- Holds the right gear motor of a small floor cart under a steel beam, and cools its brake resistor.
- Datum: shaft axis at the motor's face; x rear, y up, z outward to the wheel.
- Motor: 42 mm across, 28 mm boss, 2 mm high, four M4 threads on a 35 mm circle at 45°.
- Beam face at y 51.5: M4 threads at x ±26, z -15 and -40; holes for 4 mm dowels at x ±26, z -27.5.
- Resistor, 50 W, on the motor's side behind the gearbox: M3 screws at (30.3, 30.9) and (51.7, -8.9), driven from the motor's side.
- The wheel, 90 mm across, starts at z 7. Its hub's 40 mm flange starts at z 10, above the motor's screw heads.
- Load: 325 N upward at z 19, 3 N m about the shaft.
- Nothing below y -30.
- 300 a year, indoors.

The wheel's force acts 34 mm outboard of the first foot screws. There, the foot is 64 mm wide less two 4.5 mm holes, and 4 mm thick: 325 x 34 / 147 = 75 MPa, well within S235. The same 4 mm leaves 2 mm between the motor's screw heads and the hub's flange, and gives the M3 screws enough thread.

It is laser-cut with a single fold: an upright web, and a foot that reaches 47 mm inward over the motor. A 28.3 mm bore centres the motor's boss. The web ends in a 26 mm radius round the shaft, so it stays above the limit at y -30.

Behind the gearbox the web grows an ear of 32 x 54 mm. It backs the resistor's base and leads its heat into the steel. The two M3 holes in it are tapped, because a 2.4 mm nut would come within 0.6 mm of the wheel.

The dowel holes are 3.98 mm, for a press fit. Black zinc protects the part.

The part in CadQuery (millimetres):

```python
"""Right motor bracket."""

import math
import cadquery as cq

DECK = 115  # above the floor
SHEET = 1.5  # the cart's deck; every bend's inner radius is the sheet's thickness
UNDER = DECK - SHEET
CLEAR = {3: 3.4, 4: 4.5, 6: 6.6}  # clearance holes
WHEEL_D = 90
AXLE_Z = WHEEL_D / 2
MEMBER_H = 17
BEAM_Z = UNDER - MEMBER_H
MOTOR_BOSS = 28
MOTOR_PCD = 35
BRACKET_T, BRACKET_W, BRACKET_FOOT, BRACKET_BORE, BRACKET_R = 4, 64, 47, MOTOR_BOSS + 0.3, 26
BRACKET_H = BEAM_Z - AXLE_Z
FOOT_SCREWS, FOOT_HALF = (15, 40), 26  # inward of the motor's face, and to each side
DOWEL_HOLE = 3.98
DOWEL_IN = sum(FOOT_SCREWS) / 2
BRAKE_HOLES = (21.4, 39.7)
BRAKE_M = 3
BRAKE_X, BRAKE_Y, EAR, EAR_R = 41, 11, (32, 54), 4  # its place on the right bracket, and the ear under it
SIDES = (-1, 1)


def ring(pcd, start=45):
    return [(pcd / 2 * math.cos(math.radians(start + 90 * k)), pcd / 2 * math.sin(math.radians(start + 90 * k))) for k in range(4)]


def brake_screws(side):
    """The resistor's two lugs lie on a diagonal, which is the same on both drives."""
    return [(side * BRAKE_X - s * BRAKE_HOLES[0] / 2, BRAKE_Y + s * BRAKE_HOLES[1] / 2) for s in SIDES]


FOOT_HOLES = [(s * FOOT_HALF, -d) for s in SIDES for d in FOOT_SCREWS]  # x and z of the drive


def on_arc(x, y, r, angle):
    return (x + r * math.cos(angle), y + r * math.sin(angle))


def bracket_web(top):
    """The right bracket's outline up to y = top, with the ear for the brake resistor, and the bore for the gearbox's boss."""
    half = BRACKET_W / 2
    # centres of the ear's outer corners
    ear_x = BRAKE_X + EAR[0] / 2 - EAR_R
    ear_low = BRAKE_Y - EAR[1] / 2 + EAR_R
    ear_high = BRAKE_Y + EAR[1] / 2 - EAR_R
    # where the straight flanks touch the round bottom
    left = math.pi + math.acos(BRACKET_R / half)
    right = math.atan2(ear_low, ear_x) - math.acos((BRACKET_R - EAR_R) / math.hypot(ear_x, ear_low))
    return (
        cq.Workplane("XY")
        .moveTo(-half, 0)
        .lineTo(*on_arc(0, 0, BRACKET_R, left))
        .threePointArc((0, -BRACKET_R), on_arc(0, 0, BRACKET_R, right))
        .lineTo(*on_arc(ear_x, ear_low, EAR_R, right))
        .threePointArc(on_arc(ear_x, ear_low, EAR_R, right / 2), (ear_x + EAR_R, ear_low))
        .lineTo(ear_x + EAR_R, ear_high)
        .threePointArc(on_arc(ear_x, ear_high, EAR_R, math.pi / 4), (ear_x, ear_high + EAR_R))
        .lineTo(half, ear_high + EAR_R)
        .lineTo(half, top)
        .lineTo(-half, top)
        .close()
        .pushPoints([(0, 0)])
        .circle(BRACKET_BORE / 2)
    )


def bracket_foot(knee):
    """The bend and the foot, from a little below the knee."""
    t = BRACKET_T
    return (
        cq.Workplane("ZY")
        .moveTo(0, knee - t)
        .lineTo(t, knee - t)
        .lineTo(t, knee)
        .threePointArc(on_arc(-t, knee, 2 * t, math.pi / 4), (-t, BRACKET_H))
        .lineTo(-BRACKET_FOOT, BRACKET_H)
        .lineTo(-BRACKET_FOOT, BRACKET_H - t)
        .lineTo(-t, BRACKET_H - t)
        .threePointArc(on_arc(-t, knee, t, math.pi / 4), (0, knee))
        .close()
        .extrude(BRACKET_W / 2, both=True)
    )


knee = BRACKET_H - 2 * BRACKET_T
web = (
    bracket_web(knee)
    .pushPoints(ring(MOTOR_PCD))
    .circle(CLEAR[4] / 2)
    .pushPoints(brake_screws(1))  # M3
    .circle(BRAKE_M / 2)
    .extrude(BRACKET_T)
)
foot_holes = (
    cq.Workplane("XZ", origin=(0, BRACKET_H, 0))
    .pushPoints(FOOT_HOLES)
    .circle(CLEAR[4] / 2)
    .pushPoints([(s * FOOT_HALF, -DOWEL_IN) for s in SIDES])
    .circle(DOWEL_HOLE / 2)
    .extrude(BRACKET_T)
)

result = web.union(bracket_foot(knee)).cut(foot_holes)
```
